Two pulls of a vehicle door handle turn on one common rod, which is pushed in from the left through a plastic housing, four arms and three loose spring coils. All positions run from the outer face of the housing's left lug.

- Bores: 5.3 mm throughout.
- Housing supports at 0 to 11.6, 91.5 to 108, 123 to 131 and 171 to 184 mm.
- Arms centred at 18, 114, 136.5 and 161.5 mm.
- Worst load: 800 N across the rod at the 18 mm arm, when the wide pull is hauled at its end.
- The rod must stay in place, yet let the housing grow in heat, from -30 to +80 °C.
- Damp door cavity; 40,000 a year.

The worst arm sits 6.4 mm off the lug's face, so the rod bends there with 800 × 6.4 = 5,100 N·mm. In a 5 mm rod that is about 420 MPa, too much for plain mild steel. I use 23MnB4 tempered like a class 10.9 bolt, then zinc plated and baked.

It is made from wire. One blow forms the 6.5 mm head and the point, and a groove 4 mm in diameter is rolled 185 mm from the head for a standard E-clip. Over the drafted lug and block that leaves about 1.4 mm of end float. The plastic outgrows the steel by roughly 0.7 mm over a 60 °C rise, so the rod never binds endwise.

The point tapers to 2.5 mm over 2.5 mm, so it finds each bore and coil as the rod is pushed through.

CAD program (OpenSCAD, mm):

```openscad
/*
Pivot rod.
*/

$fn = 96;

CORNER = 1;
ROD_D = 5;
ROD_L = 189.5;
ROD_HEAD_D = 6.5;
ROD_HEAD_H = 1.8;
ROD_TIP_D = 2.5;  // a long point, which finds the bores and the coils
ROD_TIP_L = 2.5;
GROOVE_AT = 185;
GROOVE_D = 4;
GROOVE_W = 0.75;

// What a rolled groove takes away.
module ring(root_d) {
    translate([0, 0, GROOVE_AT])
        linear_extrude(GROOVE_W)
            difference() {
                circle(r = root_d);
                circle(d = root_d);
            }
}

// Head, rod and tip, turned from one profile.
module rod() {
    rotate_extrude()
        polygon(concat(
            [[0, -ROD_HEAD_H]],
            [for (a = [-90 : 360 / $fn : 0])
                [ROD_HEAD_D / 2 - CORNER + CORNER * cos(a),
                 -ROD_HEAD_H + CORNER + CORNER * sin(a)]],
            [
                [ROD_HEAD_D / 2, 0],
                [ROD_D / 2, 0],
                [ROD_D / 2, ROD_L - ROD_TIP_L],
                [ROD_TIP_D / 2, ROD_L],
                [0, ROD_L]
            ]
        ));
}

difference() {
    rod();
    ring(GROOVE_D);
}
```
